I need something to keep the two battery packs of a field robot from sliding sideways. They stand one behind the other on the 3 mm 5052 floor of a welded tub, against a bulkhead. Take the bulkhead's rear face as x = 0 and the robot's centre line as y = 0. The packs fill x = 0 to 168, are 166 mm wide and 160 high, and weigh 3.9 kg each. A strap over them holds them down and forward. It runs down their rear face at x = 168 and must lie flat there. A fillet weld runs along the corner of bulkhead and floor. Boxes on the tub's walls begin 92 mm from the centre line.

On the steepest side slope the packs push sideways with 35 N together. They are lifted out by hand when they are changed. Some damp gets in. Five a year.

The strap and the bulkhead already hold the packs lengthwise, so this part only has to stop them sideways. A channel open at both ends does that: one 2 mm sheet with two folds. I use 5052 because it folds well and can be welded to the floor, which saves screw holes through the belly. It is coated together with the tub.

Inside it is 167 mm wide, half a millimetre of play on each side of a pack. The rims are 30 mm high, low enough to drop a pack in easily. If the whole 35 N pressed at a rim's top, the fold would see 35 × 28 / 104 mm³, about 9 MPa, so 2 mm is plenty.

The channel is 156 mm long, 6 mm shorter than the packs at each end. In front that clears the bulkhead's weld, and behind it leaves the strap free.

The model, in CadQuery:

```python
"""Battery tray. Here x = 0 is the middle of its length, 84 mm behind the bulkhead's rear face, and z = 0 is the top of the tub's floor."""

import cadquery as cq

BATTERY_L = 166
BATTERY_W = 84
BATTERY_PLAY = 0.5
TRAY_T = 2
TRAY_H = 30

half = BATTERY_L / 2 + BATTERY_PLAY + TRAY_T
width = 2 * (BATTERY_W - 6)

inside = (
    cq.Workplane("XY", origin=(0, 0, TRAY_T))
    .box(width, 2 * (half - TRAY_T), TRAY_H - TRAY_T, centered=(True, True, False))
    .edges("|X and <Z")
    .fillet(TRAY_T)
)
tray = (
    cq.Workplane("XY")
    .box(width, 2 * half, TRAY_H, centered=(True, True, False))
    .edges("|X and <Z")
    .fillet(2 * TRAY_T)
    .cut(inside)
)

result = tray
```
